- Left front post and leg of a half-round bedside chest with two drawers. Visible, indoors. 1,500 a year.
- Datums: the floor and the post's vertical axis. "Out" is away from the chest's centre.
- The top rests on it at 740 mm.
- Curved rails butt against both flanks, 25 mm from the axis, at heights 182–232, 486–524 and 702–740. Each rail end has two 10 × 40 dowels, 4.7 mm out and 12.3 mm in from the axis, at 199, 505 and 715.
- Side panels 6 mm thick enter the left flank by 6 mm, between 224 and 710, their outer faces about 20 mm out.
- Two drawer bearers land on the inner face. Their 4.2 mm screws go 25 mm deep, 6 mm right of the axis, at 337, 381, 591 and 635.
- Foot: insert 10 × 18 with a flange 18 × 1, seated at 7 mm; its stud reaches 26 mm.
- Load: 700 N down.

Post and leg are one piece of maple with the grain upright, so no joint sits where the leg is loaded. It is planed, routed on four sides, drilled in a jig and painted.

The body is 50 mm square, to meet the rails' ends. Dowel holes 21 mm deep from opposite flanks still leave 8 mm between them. Below 182 mm the leg tapers to 28 mm square, which leaves 9 mm of wood round the insert's 10 mm bore. The load enters that end through the insert's 18 mm flange: 700 N over the 176 mm² that it covers round the bore is 4 MPa, about a tenth of what maple bears along the grain.

The panel groove is 7 mm wide and 8 mm deep, so the panel has play both ways, and 4.3 mm of wood stays outside it. The bearer screws get 2.8 mm pilots, 28 mm deep. Blocks 3 mm proud mark the rail levels on the outer face; the top one stops 5 mm short of the post's end.

The model, in FreeCAD:

```python
"""Left front post. Stands at its own height on the z axis; -y is its outer face."""

from math import sqrt

import FreeCAD as App
import Part
from FreeCAD import Vector

HEIGHT = 762
TOP_T = 22
R = 447  # face of rails, borders and shut drawers
CASE_BOTTOM, CASE_TOP = 182, HEIGHT - TOP_T
RAILS = {"bottom": (CASE_BOTTOM, 232), "middle": (486, 524), "top": (702, CASE_TOP)}
OPENINGS = {"lower": (RAILS["bottom"][1], RAILS["middle"][0]), "upper": (RAILS["middle"][1], RAILS["top"][0])}
QUIRK_H = 5
POST, LEG_TIP, LEG_Z, BLOCK = 50, 28, 7, 3
POST_R = sqrt(R**2 - (POST / 2) ** 2) - POST / 2  # a post's outer corners lie on the case's face
STRIP_T = 5
FIELD_R = R - STRIP_T
GROOVE_D = 8
POST_GROOVE_W = 7
POST_GROOVE_Y = POST_R - FIELD_R + POST_GROOVE_W / 2
POST_GROOVE_Z = (OPENINGS["lower"][0] - GROOVE_D, OPENINGS["upper"][1] + GROOVE_D)
POCKET_ACROSS = 6
POCKET_PITCH = 44
RAIL_DOWEL, DOWEL_ROOM = (10, 40), 1
DOWEL_R, DOWEL_Z = (409, 426), {"bottom": 199, "middle": 505, "top": 715}
FRAME_PILOT = 2.8
PILOT_DEPTH = {"post": 28}
SLIDE_Z = {level: (low + high) / 2 for level, (low, high) in OPENINGS.items()}
BUSH_D = 10
BUSH_DEPTH = 24
SIDES = (-1, 1)

side = -1


def square(width, z):
    h = width / 2
    return Part.makePolygon(
        [Vector(-h, -h, z), Vector(h, -h, z), Vector(h, h, z), Vector(-h, h, z), Vector(-h, -h, z)]
    )


leg = Part.makeLoft([square(LEG_TIP, LEG_Z), square(POST, CASE_BOTTOM)], True)
upright = Part.makeBox(POST, POST, CASE_TOP - CASE_BOTTOM, Vector(-POST / 2, -POST / 2, CASE_BOTTOM))
blocks = []
for low, high in RAILS.values():  # a raised block at each rail
    blocks.append(
        Part.makeBox(
            POST, BLOCK, min(high, CASE_TOP - QUIRK_H) - low, Vector(-POST / 2, -POST / 2 - BLOCK, low)
        )
    )
post = leg.multiFuse([upright] + blocks).removeSplitter()

x = side * POST / 2
y0, y1 = POST_GROOVE_Y - POST_GROOVE_W / 2, POST_GROOVE_Y + POST_GROOVE_W / 2
z0, z1 = POST_GROOVE_Z
groove_outline = Part.Wire(
    [
        Part.LineSegment(Vector(x, y1, z0), Vector(x, y1, z1)).toShape(),
        Part.Arc(
            Vector(x, y1, z1), Vector(x, POST_GROOVE_Y, z1 + POST_GROOVE_W / 2), Vector(x, y0, z1)
        ).toShape(),
        Part.LineSegment(Vector(x, y0, z1), Vector(x, y0, z0)).toShape(),
        Part.Arc(
            Vector(x, y0, z0), Vector(x, POST_GROOVE_Y, z0 - POST_GROOVE_W / 2), Vector(x, y1, z0)
        ).toShape(),
    ]
)
groove = Part.Face(groove_outline).extrude(Vector(-side * GROOVE_D, 0, 0))
post = post.cut(groove)

dowel_d, dowel_length = RAIL_DOWEL
for s in SIDES:
    for r in DOWEL_R:
        for z in DOWEL_Z.values():
            dowel_hole = Part.makeCylinder(
                dowel_d / 2,
                dowel_length / 2 + DOWEL_ROOM,
                Vector(s * POST / 2, POST_R - r, z),
                Vector(-s, 0, 0),
            )
            post = post.cut(dowel_hole)

# where the bearers' screws enter the back of the post
for z in SLIDE_Z.values():
    for s in SIDES:
        pocket_screw = Part.makeCylinder(
            FRAME_PILOT / 2,
            PILOT_DEPTH["post"],
            Vector(-side * POCKET_ACROSS, POST / 2, z + s * POCKET_PITCH / 2),
            Vector(0, -1, 0),
        )
        post = post.cut(pocket_screw)

bush = Part.makeCylinder(BUSH_D / 2, BUSH_DEPTH, Vector(0, 0, LEG_Z))
post = post.cut(bush)

result = post
Part.show(result)
```
